An amplifier on a circuit board measures currents down to 0.5 nA, a few centimetres from a mains transformer and a 4 kV supply. It needs an earthed lid against stray electric fields.

- Covers an area of 31 x 19 mm with components up to 4.5 mm high, without touching them.
- The board is 1.6 mm thick and has two earthed, plated holes of 1.3 mm. They lie on the long centre line, 16.85 mm to each side of the middle.
- Joined by hand soldering after the other components are in.
- No load beyond handling; 5 to 40 °C, dry air.
- 200 a year, with no press tool.

Stray electric fields are stopped by any thin earthed metal, so solderability and easy folding choose the material: brass C260, 0.3 mm thick, tinned. It is laser-cut as one flat cross and folded into a lid 34 x 22 mm and 6 mm high. That leaves 5.7 mm of height inside for components of 4.5 mm.

Each side wall stops short of the corner, so that the folds don't collide. The open corner seams, under 1 mm wide, need no solder.

Two legs, 1 mm wide and 3 mm long, continue the short walls at their middles. They drop into the 1.3 mm holes and stand 1.4 mm out below the board, enough for a solder fillet. The walls rest on the board and set the height.

The part in CadQuery (millimetres):

```python
"""Shield."""

import cadquery as cq

SHIELD_W = 34
SHIELD_L = 22
SHIELD_H = 6
SHIELD_T = 0.3
SHIELD_PINS = [(side * (SHIELD_W - SHIELD_T) / 2, 0) for side in (-1, 1)]


def channel(plane, w, length, h, t):
    """Sheet of thickness t with a leg folded down on either side, bent at inner radius t."""
    half, r = w / 2, 2 * t
    return (
        cq.Workplane(plane)
        .moveTo(-half, -h)
        .lineTo(-half, -r)
        .tangentArcPoint((r, r))
        .lineTo(half - r, 0)
        .tangentArcPoint((r, -r))
        .lineTo(half, -h)
        .lineTo(half - t, -h)
        .lineTo(half - t, -r)
        .tangentArcPoint((-t, t))
        .lineTo(r - half, -t)
        .tangentArcPoint((-t, -t))
        .lineTo(t - half, -h)
        .close()
        .extrude(length / 2, both=True)
    )


x, y = SHIELD_W / 2 - 2 * SHIELD_T, SHIELD_L / 2 - 2 * SHIELD_T
relief = SHIELD_T

plate = cq.Workplane("XY").rect(2 * x, 2 * y).extrude(-SHIELD_T)
pins = (
    cq.Workplane("XY", origin=(0, 0, -SHIELD_H))
    .pushPoints(SHIELD_PINS)
    .rect(SHIELD_T, 1)
    .extrude(-3)
)

result = (
    plate
    .union(channel("YZ", SHIELD_L, 2 * (x - relief), SHIELD_H, SHIELD_T))
    .union(channel("XZ", SHIELD_W, 2 * (y - relief), SHIELD_H, SHIELD_T))
    .union(pins)
)
```
